This housing joins an actuator's screw to the motor beside it and encloses their belt. Datum: the screw's axis and the housing's open face, z = 0; its closed face is at z = 29.4.

- Motor axis at x = -53.8, adjustable by 1 mm each way. Its plate lies on the closed face, with four M4 threads on 33 x 32 mm. The pulley, 27.9 mm across its teeth, enters through that face already fixed to the motor's shaft; its 20 mm hub stays in the opening.
- Belt: 9 mm wide, middle at z = 16.5, over 20 teeth (rims 22 mm) and 30 teeth, 3 mm pitch. A tension gauge must reach it from the -y side, through a hole that a push-in plug for 6.4 mm then closes.
- Bearing housing on the closed face: 29.9 mm boss, 3 mm high; 3 mm dowel at x = 18.2, standing out 2.5; M3 threads at x = -4, y = ±17.4.
- Four through bolts on a 32.5 mm square: 9 mm thick to z = 9.5, 6 mm from z = 12.1.
- Lid: M3 screws on 50 x 38 mm round x = -53.25; rear cap beside it; 0.5 mm gasket.

Thrust 1,345 N, motor 1.2 kg, splashes. 800 yearly.

One block has to hold two axes parallel and still let one of them move. I mill it from 6061 flat bar in three set-ups, 106.4 x 47.6 x 29.4 mm. Casting would need a die that 800 a year hardly repay.

The pocket is 25.9 mm deep and leaves a 3.5 mm floor for the motor plate's screws. Those pass through slots that allow 1 mm each way. Their 9 mm washers, at the ends of that travel, set the room round the motor pulley: 44.4 x 41.4 mm, with 3.1 mm side walls. Toward the screw a 31 mm channel is enough, and the two bolts on the motor's side pass through its edges.

A 30 mm bore takes the bearing housing's boss, and a 3.1 mm hole its dowel. Two M3 screws, sunk to the floor, hold the housings together before the long bolts go in. Round the open face runs a rebate 0.4 mm deep, so the gasket is squeezed while metal meets metal. A 6.4 mm hole in the side lets the gauge in, and its plug keeps splashes out.

CAD program (build123d, mm):

```python
"""Belt housing."""

from math import radians, tan
from build123d import *

BOLT_SQUARE = 32.5  # ISO 15552 size 32: four M6
PILOT_D = 30  # ISO 15552 size 32: pilot
PITCH = {3: 0.5, 4: 0.7, 5: 0.8, 6: 1}
CLEARANCE = {3: 3.4, 4: 4.5, 5: 5.5, 6: 6.6}
EDGE = 0.4
LEAD_IN = 0.5
GASKET_GAP = 0.4
REBATE = 2.6
REBATE_R = 1
SLEEVE_HOLE = 9.2
REAR_SINK = 13
CENTRES = 53.8
HOUSING_L, HOUSING_W, HOUSING_T, HOUSING_R = 106.4, 47.6, 29.4, 2
HOUSING_X = (HOUSING_W - HOUSING_L) / 2
HOUSING_WALL = 3.5
CHANNEL_W = 31
ROOM_L, ROOM_W, ROOM_R = 44.4, 41.4, 4.5  # round the motor pulley and the plate screws' washers
OPENING_D, TAKE_UP = 32, 1  # the motor slides so far each way
PLATE_SCREWS = (33, 32)
HOUSING_SCREWS = [(-4, 17.4), (-4, -17.4)]  # M3, hold the belt housing to the bearing housing
HOUSING_SINK_D = 6
DOWEL_X = 18.2
DOWEL_HOLE, DOWEL_HOLE_DEPTH, DOWEL_LEAD_IN = 3.1, 3.5, 0.3  # in the belt housing
COVER_L = 58.7
COVER_X = HOUSING_X - HOUSING_L / 2 + COVER_L / 2
COVER_SCREWS = (50, 38)
COVER_TAPPED, COVER_DRILLED = 8, 9
PLUG_X = -30.4
PLUG_Z = 14.9
PLUG_HOLE = 6.4
CUT = Mode.SUBTRACT
POINT = tan(radians(31))  # height of a 118 degree drill point for each mm of radius


def grid(w, h, x=0):
    """Four places on a rectangle."""
    return [(x + i * w / 2, j * h / 2) for i, j in ((1, 1), (-1, 1), (-1, -1), (1, -1))]


BOLTS = grid(BOLT_SQUARE, BOLT_SQUARE)
HOUSING_LAND = (HOUSING_L - 2 * REBATE, HOUSING_W - 2 * REBATE, REBATE_R)


def half_section(*points):
    """Half the section of a round piece, through points (diameter, z)."""
    with BuildSketch(Plane.XZ) as section:
        Polygon(*[(d / 2, z) for d, z in points], align=None)
    return section.sketch


def slab(w, h, r, z=0, x=0):
    with BuildSketch(Plane.XY.offset(z)) as outline:
        with Locations((x, 0)):
            RectangleRounded(w, h, r)
    return outline.sketch


def discs(d, places=((0, 0),), z=0):
    with BuildSketch(Plane.XY.offset(z)) as circles:
        with Locations(*places):
            Circle(d / 2)
    return circles.sketch


def tapped_hole(d, tapped, drilled):
    """A blind thread from z = 0 upward."""
    core = d - PITCH[d]
    with BuildPart() as hole:
        revolve(half_section((0, 0), (d, 0), (d, tapped), (core, tapped), (core, drilled), (0, drilled + core / 2 * POINT)))
    return hole.part


def dowel_hole(d, depth):
    """A blind hole from z = 0 upward, with a lead-in."""
    with BuildPart() as hole:
        revolve(half_section((0, 0), (d + 2 * DOWEL_LEAD_IN, 0), (d, DOWEL_LEAD_IN), (d, depth), (0, depth + d / 2 * POINT)))
    return hole.part


def through_hole(d, length, lead_in=LEAD_IN):
    """A bore from z = 0 upward with both mouths chamfered."""
    mouth = d + 2 * lead_in
    with BuildPart() as hole:
        revolve(half_section((0, 0), (mouth, 0), (d, lead_in), (d, length - lead_in), (mouth, length), (0, length)))
    return hole.part


def rims(part, *heights):
    """The outer edges of the level faces at these heights."""
    return [e for z in heights for f in part.faces().filter_by(Plane.XY) if abs(f.center().Z - z) < 1e-6 for e in f.outer_wire().edges()]


def belt_room():
    """The pocket in which belt and pulleys run."""
    with BuildSketch() as room:
        with Locations((-CENTRES, 0)):
            RectangleRounded(ROOM_L, ROOM_W, ROOM_R)
        with Locations((-CENTRES / 2, 0)):
            SlotCenterToCenter(CENTRES, CHANNEL_W)
    return room.sketch


with BuildPart() as housing:
    extrude(slab(HOUSING_L, HOUSING_W, HOUSING_R, GASKET_GAP, HOUSING_X), HOUSING_T - GASKET_GAP)
    chamfer(rims(housing, GASKET_GAP, HOUSING_T), EDGE)
    extrude(slab(*HOUSING_LAND, x=HOUSING_X), GASKET_GAP)
    extrude(belt_room(), HOUSING_T - HOUSING_WALL, mode=CUT)
    add(through_hole(PILOT_D, HOUSING_T), mode=CUT)
    with BuildSketch():  # the motor pulley's opening and the slots that tension the belt
        with Locations((-CENTRES, 0)):
            SlotCenterToCenter(2 * TAKE_UP, OPENING_D)
        with Locations(*grid(*PLATE_SCREWS, -CENTRES)):
            SlotCenterToCenter(2 * TAKE_UP, CLEARANCE[4])
    extrude(amount=HOUSING_T, mode=CUT)
    extrude(discs(CLEARANCE[6], BOLTS), HOUSING_T, mode=CUT)
    extrude(discs(SLEEVE_HOLE, BOLTS), REAR_SINK, mode=CUT)
    extrude(discs(CLEARANCE[3], HOUSING_SCREWS), HOUSING_T, mode=CUT)
    extrude(discs(HOUSING_SINK_D, HOUSING_SCREWS), HOUSING_T - HOUSING_WALL, mode=CUT)
    with Locations(Location((DOWEL_X, 0, HOUSING_T), (180, 0, 0))):
        add(dowel_hole(DOWEL_HOLE, DOWEL_HOLE_DEPTH), mode=CUT)
    with Locations(*grid(*COVER_SCREWS, COVER_X)):
        add(tapped_hole(3, COVER_TAPPED, COVER_DRILLED), mode=CUT)
    with BuildSketch(Plane.XZ):  # a tension gauge reaches the belt here
        with Locations((PLUG_X, PLUG_Z)):
            Circle(PLUG_HOLE / 2)
    extrude(amount=HOUSING_W, mode=CUT)

result = housing.part
```
